On each side of a bedside leg exerciser, a tubular frame swings on an 8 mm shoulder screw with an M6 thread 11 long, held beyond the end of the base plate. Taking that screw's axis as datum, the plate's top is 9 mm below it and its edge 52 mm behind; two M6 screws come up through the plate at 76 and 110 mm behind, on a line from which the inner face of the frame's 15 mm bush flange lies 10.1 mm outboard and the middle of its eye 16 mm. The frame pushes with up to 360 N level and 130 N up or down, the machine is wiped with disinfectant, and 600 brackets are made a year.

This is a short cantilever with threads in two directions, so I mill it from 6061-T6 and anodise it. The bar is 18 high, which puts the pivot 9 above the plate, and 12 thick, centred on the screw line. Its nose is rounded about the pivot.

A 16 mm boss stands 4 proud on the outboard side. Its face is 10 from the screw line, which leaves 0.1 of play, and it backs the whole 15 mm flange. With the bar it gives 16 mm of depth for the 11 mm thread.

The weakest section is at the nearer plate screw, whose hole takes 6 of the 12 mm. There 130 N × 76 mm gives 9.9 N·m, or 31 MPa. The level push, 16 mm off line, adds about 19 MPa. The alloy yields near 276 MPa.

CAD program (FreeCAD, mm):

```python
"""Hip bracket.

The pivot's axis is Z, which points outboard from the bar's inner face; X runs away from the plate, and Y is up.
HIP and the BRACKET places are measured in the whole machine, where the pivot lies 508 along and 19 above the floor.
"""

import math

import FreeCAD as App
import Part
from FreeCAD import Vector

HIP = Vector(508, 19, 0)
FRAME_Y = 122
BRACKET_X, BRACKET_Y, BRACKET_W, BRACKET_H, BRACKET_BOSS, BRACKET_BOLTS = 386, 100, 12, 18, 16, (398, 432)
EYE_T = 9.8


def bore(at, way, d, depth):
    return Part.makeCylinder(d / 2, depth, Vector(*at), Vector(*way))


BRACKET_BOSS_H = FRAME_Y - EYE_T / 2 - 1.1 - BRACKET_Y - BRACKET_W


def bracket_outline():
    r, back = BRACKET_H / 2, BRACKET_X - HIP.x
    corner = 2
    mid = corner * (1 - math.sqrt(0.5))  # from the sharp corner to the middle of its arc, in x and in y
    edges = [
        Part.Arc(Vector(0, -r, 0), Vector(r, 0, 0), Vector(0, r, 0)),
        Part.LineSegment(Vector(0, r, 0), Vector(back + corner, r, 0)),
        Part.Arc(Vector(back + corner, r, 0), Vector(back + mid, r - mid, 0), Vector(back, r - corner, 0)),
        Part.LineSegment(Vector(back, r - corner, 0), Vector(back, corner - r, 0)),
        Part.Arc(Vector(back, corner - r, 0), Vector(back + mid, mid - r, 0), Vector(back + corner, -r, 0)),
        Part.LineSegment(Vector(back + corner, -r, 0), Vector(0, -r, 0)),
    ]
    return Part.Face(Part.Wire([e.toShape() for e in edges]))


bracket = bracket_outline().extrude(Vector(0, 0, BRACKET_W))
bracket = bracket.fuse(Part.makeCylinder(BRACKET_BOSS / 2, BRACKET_W + BRACKET_BOSS_H)).removeSplitter()
bracket = bracket.cut(bore((0, 0, 0), (0, 0, 1), 6, 20))
for x in BRACKET_BOLTS:
    bracket = bracket.cut(bore((x - HIP.x, -10, BRACKET_W / 2), (0, 1, 0), 6, 20))

result = bracket
Part.show(result)
```
